- A robot's first axis turns more than a full turn. Its end stop is a loose dog, pushed round a short track by a lug on the column. This piece is the track.
- Datum: the axis, and the base's flat seat, which looks down.
- The dog runs at radius 278 mm. Its shoe, against the seat, is 72 mm wide, 35 mm tall and 20° long. Its round post is 50 mm across and 94 mm long.
- It swings 16° each way, then crushes a pad by up to 95 mm at 100 kN. The pads are 71 mm wide, 35 mm tall and 30° long.
- The dog must not fall out or tip.
- Room: a fixed rim at radius 220; a turning table 49 mm from the seat, out to radius 247; the lug 70 mm from the seat, radius 236 to 304; a flat wall 345 mm from the axis.
- 40 a year, indoors.

The track must carry the hanging dog, back up the pads at 100 kN, and stay under the table at 49 mm. I make it a curved block 47 mm high, 110 mm wide and 130° long, plasma-cut from S355, faced and milled.

From the seat side a pocket 72.2 mm wide and 35.2 mm deep takes shoe and pads, with 0.2 mm of play. It ends at 56° each way, where the pads end. A slot of 50.2 mm lets the post through. It leaves lips 11 mm wide and 11.8 mm thick, on which the shoe rests. The post needs 16° and 95 mm of crush, 35.6° in all, so the slot serves 38°.

Beyond each pad stands a solid end about 44 mm long, with two M16 screws against the thrust. Their heads are sunk, since the inner ones lie partly under the table. Eight M10 screws hold the outer rail down as the dog tips. Their heads stand proud, outside the lug's path.

The model, in build123d:

```python
"""Trailing guide. The base's seat is z = 0, and z points down from it; the robot's first axis stands at x = -278, y = 0."""

import math
from dataclasses import dataclass
from build123d import *

X, Y, Z = Vector(1, 0, 0), Vector(0, 1, 0), Vector(0, 0, 1)
CLEAR = {3: 3.4, 4: 4.5, 5: 5.5, 6: 6.6, 8: 9, 10: 11, 12: 13.5, 16: 17.5, 20: 22, 24: 26}


def facing(origin, normal, along=None):
    """A face that looks along normal."""
    return Plane(origin, x_dir=along or (Y if abs(normal.X) > 0.9 else X), z_dir=normal)


def polar(r, degrees):
    return r * math.cos(math.radians(degrees)), r * math.sin(math.radians(degrees))


def grid(xs, ys):
    return [(x, y) for x in xs for y in ys]


def spaced(length, pitch):
    """Even stations along a length, from its middle."""
    return [pitch * (k + 0.5) - length / 2 for k in range(round(length / pitch))]


@dataclass
class Holes:
    """Holes into a face. spot: the diameter and height of a counterbore or spot face above it."""
    face: Plane
    spots: list
    d: float
    depth: float
    kind: str = "drill"  # or "tap", "ream", "notch"
    spot: tuple = None

    def places(self, frame=Location(), above=0):
        return [frame * self.face.location * Pos(x, y, above) for x, y in self.spots]


TRAIL_R, TRAIL_SWING, TRAIL_GUIDE, TRAIL_H = 278, 16, (110, 65), 47  # the guide, the pad and the shoe: width, and degrees to each side
TRAIL_PAD = (71, 15)
DOG_D = 50
DOG_SHOE = (72, 10)
DOG_SHOE_H = 35
DOG_PLAY = 0.2
TRAIL_POCKET = (DOG_SHOE[0] + DOG_PLAY, DOG_SHOE[1] + TRAIL_SWING + 2 * TRAIL_PAD[1])
TRAIL_SLOT = (DOG_D + DOG_PLAY, TRAIL_SWING + 22, DOG_D / 2)
TRAIL_HOLES = {  # its ends take the pad's thrust, and its outer rail the dog's tipping
    16: Holes(facing((-TRAIL_R, 0, 28), Z), [polar(TRAIL_R + r, a) for r, a in grid((-25, 25), (-60.5, 60.5))], CLEAR[16], 30, spot=(26, TRAIL_H - 28)),
    10: Holes(facing((-TRAIL_R, 0, TRAIL_H), Z), [polar(TRAIL_R + 45.5, a) for a in spaced(96, 12)], CLEAR[10], TRAIL_H + 2),
}


def half_section(points):
    """A sketch through (radius, z) points, to revolve about z."""
    with BuildSketch(Plane.XZ) as sketch:
        Polygon(*points, align=None)
    return sketch.sketch


def drum(face, points):
    """A solid of revolution through (radius, depth) points behind a face."""
    with BuildPart() as solid:
        revolve(half_section([(0, -points[-1][1]), *[(r, -z) for r, z in points[::-1]], (0, -points[0][1])]), Axis.Z)
    return face.location * solid.part


def plugs(face, spots, d, depth):
    """Cylinders that reach into a face; a negative depth stands on it."""
    return [Solid.make_cylinder(d / 2, abs(depth), Plane(face.location * Pos(x, y, min(0, -depth)))) for x, y in spots]


def drill(*patterns):
    cuts = [cut for holes in patterns if holes.kind != "notch" for cut in plugs(holes.face, holes.spots, holes.d, holes.depth)]
    cuts += [cut for holes in patterns if holes.spot for cut in plugs(holes.face, holes.spots, holes.spot[0], -holes.spot[1])]
    cuts += [drum(holes.face, [(holes.d / 2, -1), (holes.d / 2, holes.depth), (holes.d / 50, holes.depth + 0.29 * holes.d)]) for holes in patterns if holes.kind == "notch"]
    if cuts:
        add(cuts, mode=Mode.SUBTRACT)


def trail_arc(width, half_angle, beyond=0, grow=0):
    """A length of the trailing stop's track round the first axis, with its middle on the origin. beyond: how far its ends lie past the angle."""
    apex = -TRAIL_R - (beyond + grow) / math.sin(math.radians(half_angle))
    with BuildSketch() as arc:
        with Locations((-TRAIL_R, 0)):
            Circle(TRAIL_R + width / 2 + grow)
            Circle(TRAIL_R - width / 2 - grow, mode=Mode.SUBTRACT)
        with Locations((apex, 0)):
            Polygon((0, 0), *[polar(2 * TRAIL_R, a) for a in (-half_angle, 0, half_angle)], align=None, mode=Mode.INTERSECT)
        fillet([v for v in arc.vertices() if abs(v.Y) > 1], max(1, 10 + grow))
    return arc.sketch


def frame(origin, normal=Z, along=None):
    return facing(origin, normal, along).location


with BuildPart() as guide:
    extrude(trail_arc(*TRAIL_GUIDE), TRAIL_H)
    extrude(trail_arc(*TRAIL_POCKET), DOG_SHOE_H + DOG_PLAY, mode=Mode.SUBTRACT)
    extrude(trail_arc(*TRAIL_SLOT), TRAIL_H, mode=Mode.SUBTRACT)
    drill(*TRAIL_HOLES.values())

result = guide.part
```
